Please design the lower half of a catch tank for leaked 35% hydrogen peroxide. It may have to hold a whole 5 litre bottle, about 6 kg, for days.

Datum: the chassis plate's top face, at the cabinet's centre. The upper half is a stainless hood that forms front, top and back. It is 221.5 mm wide, reaches from 62 to 257 mm ahead of the centre, and its top lies at 130 mm. The plate has M5 threads 98 mm to each side, 54 mm ahead. A drain nipple, 13.2 mm outside and 8 mm bore, passes down through a 24 mm hole on the centreline, 232 mm ahead.

Room: 115 mm to each side, from 46 to 264 mm ahead, and 136 mm high at the sides, where a screw head hangs from the shelf. Behind the hood the blower's motor reaches 58 mm ahead, from 11 to 63 mm right of the centre and from 54 to 106 mm up. One per machine, 120 a year.

Long contact with peroxide calls for stainless 316, and every joint that can leak should be a weld. One 1.21 mm sheet folded into a U gives floor and sides without a seam at the bottom. At 224 mm outside, it leaves 0.05 mm on each side of the hood, close enough to weld without filling a gap.

The U runs 3 mm past the hood at the top and in front, which gives the torch a land for a fillet weld. Behind the hood the floor runs on for 15 mm as a foot. Its two 5.5 mm holes take the M5 screws outside the wet space, so no screw pierces the tank.

The drain hole is only 8 mm, the nipple's bore. The nipple butts against the underside and is welded there. After welding, the tank is pickled and passivated.

The model, in build123d:

```python
"""Tank trough. Floor and sides of the catch tank. It runs on past the hood, as a land for the weld and behind as a foot.

z = 0 is the ground under the castors, 132.94 below the chassis plate's top face; the front is toward -y.
"""

import math
from build123d import *

SKIN = 1.21
SLAB = 7.94
BEND_R = 1.5
CLEARANCE = {3: 3.4, 4: 4.5, 5: 5.5, 6: 6.6, 8: 9, 12: 13}


def grid(xs, ys):
    return [(x, y) for x in xs for y in ys]


CASTOR_H = 125
CHASSIS_TOP = CASTOR_H + SLAB
TANK_HALF, TANK_FRONT, TANK_BACK, TANK_TOP, TANK_LIP, TANK_FLANGE = 112, -257, -62, 263, 3, 15
TANK_FLOOR, TANK_SCREWS = CHASSIS_TOP + SKIN, grid((-98, 98), (TANK_BACK + 8,))
COCK_AT = (0, -232)
NIPPLE_BORE = 8


def rounded(corners):
    """A closed outline through corners (x, y) or (x, y, radius)."""
    with BuildSketch() as outline:
        with BuildLine():
            Polyline([corner[:2] for corner in corners], close=True)
        make_face()
        for x, y, *radius in corners:
            if radius and radius[0] > 0:
                fillet(outline.vertices().sort_by_distance((x, y, 0))[0], radius[0])
    face = outline.face()
    return face if face.normal_at().Z > 0 else -face


def shifted(corners, by, closed=True):
    """The same corners moved to the left of their line, with their radii following."""
    points, moved = [Vector(*corner[:2]) for corner in corners], []
    ways = [(b - a).normalized() for a, b in zip(points, points[1:] + points[:1] * closed)]
    for k, (x, y, *radius) in enumerate(corners):
        before, after = ways[k - 1 if closed or k else 0], ways[min(k, len(ways) - 1)]
        left = Vector(-before.Y - after.Y, before.X + after.X) / (1 + before.dot(after))
        turn = math.copysign(1, before.cross(after).Z)
        moved.append((x + by * left.X, y + by * left.Y, max(radius[0] - by * turn, 0) if radius and radius[0] else 0))
    return moved


def folded(corners, thickness, inside=BEND_R):
    """The section of a sheet that lies to the left of a line; corners without a radius get the usual bend."""
    line = [corners[0]]
    for a, b, c in zip(corners, corners[1:], corners[2:]):
        outer = (b[0] - a[0]) * (c[1] - b[1]) > (b[1] - a[1]) * (c[0] - b[0])
        line.append(b if len(b) > 2 else (*b, inside + thickness * outer))
    line.append(corners[-1])
    return rounded(line + shifted(line, thickness, closed=False)[::-1])


def on(plane, points, height=0, way=1):
    """Places on a working plane, z outward (1) or inward (-1)."""
    return [plane.location * Pos(x, y, height) * Rot(0, 90 - 90 * way, 0) for x, y in points]


def level(points, z, way=1):
    return on(Plane.XY, points, z, way)


top, front, back = TANK_TOP + TANK_LIP, TANK_FRONT - TANK_LIP, TANK_BACK + TANK_FLANGE
with BuildPart() as trough:
    section = folded([(-TANK_HALF, top), (-TANK_HALF, CHASSIS_TOP), (TANK_HALF, CHASSIS_TOP), (TANK_HALF, top)], SKIN)
    extrude(Plane.XZ.offset(-back) * section, back - front)
    for points, d in ((TANK_SCREWS, CLEARANCE[5]), ([COCK_AT], NIPPLE_BORE)):
        with Locations(level(points, TANK_FLOOR)):
            Hole(d / 2, SKIN)

result = trough.part
```
